A wheeled display car, 69 kg loaded, stands on two lengthwise beams. Design the beam; four are needed a year. Positions run from its nose end.

- End panels lie flush against both ends, 1,490 mm apart.
- Castors with M8 stems fix underneath at 55 and 1,440.
- Cross members, 30 mm square, meet the inner face at 15, 510, 965 and 1,475, held by M6 brackets.
- Posts, 30 mm square, stand on top at 15, 210, 860 and 1,390, also on M6 brackets.
- A side panel takes M5 screws on the outer face at 40, 610, 945, 1,290 and 1,470.
- Each beam carries half the weight, about 340 N spread along it, and may sag 6 mm.
- Fixing points will move as the rig is rebuilt. Indoor use.

All four long faces take fixings, and the fixing points will move. That calls for a stock profile with a slot in every face rather than a drilled tube: nuts slide to any position, and the only work is one saw cut at each end.

The section is 30 x 30 mm, which matches the posts and cross members, in 6063-T6. The slots are 8.2 mm wide at the mouth and widen to 16.5 mm behind 2.2 mm lips, so M5, M6 and M8 nuts all fit the same slot. A 6.8 mm core runs through the middle.

Bending over the 1,385 mm between castors is 340 x 1,385 / 8 = 59 N m. The section modulus is about 2,500 mm³, so the stress is 24 MPa, far below yield. Sag is about 4.5 mm, inside the 6 mm allowed. Stiffness, not strength, sets the size: the same shape at 20 mm would sag five times as far.

The part in FreeCAD (millimetres):

```python
"""Long rail."""

import FreeCAD as App
import Part
from FreeCAD import Vector

PROFILE, PROFILE_R, CORE_D = 30, 1.5, 6.8
SLOT_W = 8.2
SLOT_LIP = 2.2
SLOT_ROOM = 16.5
SLOT_KNEE = 5
SLOT_DEPTH = 9
FRAME_L = 1490
HALF = PROFILE / 2


def profile_outline():
    """The 30 x 30 section with four 8 mm slots, as (x, y) or (x, y, corner radius)."""
    floor = SLOT_ROOM / 2 - (SLOT_DEPTH - SLOT_KNEE)
    flank = [(HALF, SLOT_W / 2), (HALF - SLOT_LIP, SLOT_W / 2), (HALF - SLOT_LIP, SLOT_ROOM / 2), (HALF - SLOT_KNEE, SLOT_ROOM / 2), (HALF - SLOT_DEPTH, floor)]
    side, outline = [(x, -y) for x, y in flank] + flank[::-1] + [(HALF, HALF, PROFILE_R)], []
    for _ in range(4):
        outline += side
        side = [(-y, x, *r) for x, y, *r in side]
    return outline


length = FRAME_L

points = [Vector(corner[0], corner[1], 0) for corner in profile_outline()]
section = Part.Face(Part.makePolygon(points + points[:1]))
profile = section.extrude(Vector(0, 0, length))
corners = [e for e in profile.Edges if min(abs(e.CenterOfMass.x), abs(e.CenterOfMass.y)) > HALF - 0.1]
profile = profile.makeFillet(PROFILE_R, corners)
profile = profile.cut(Part.makeCylinder(CORE_D / 2, length))

result = profile
Part.show(result)
```
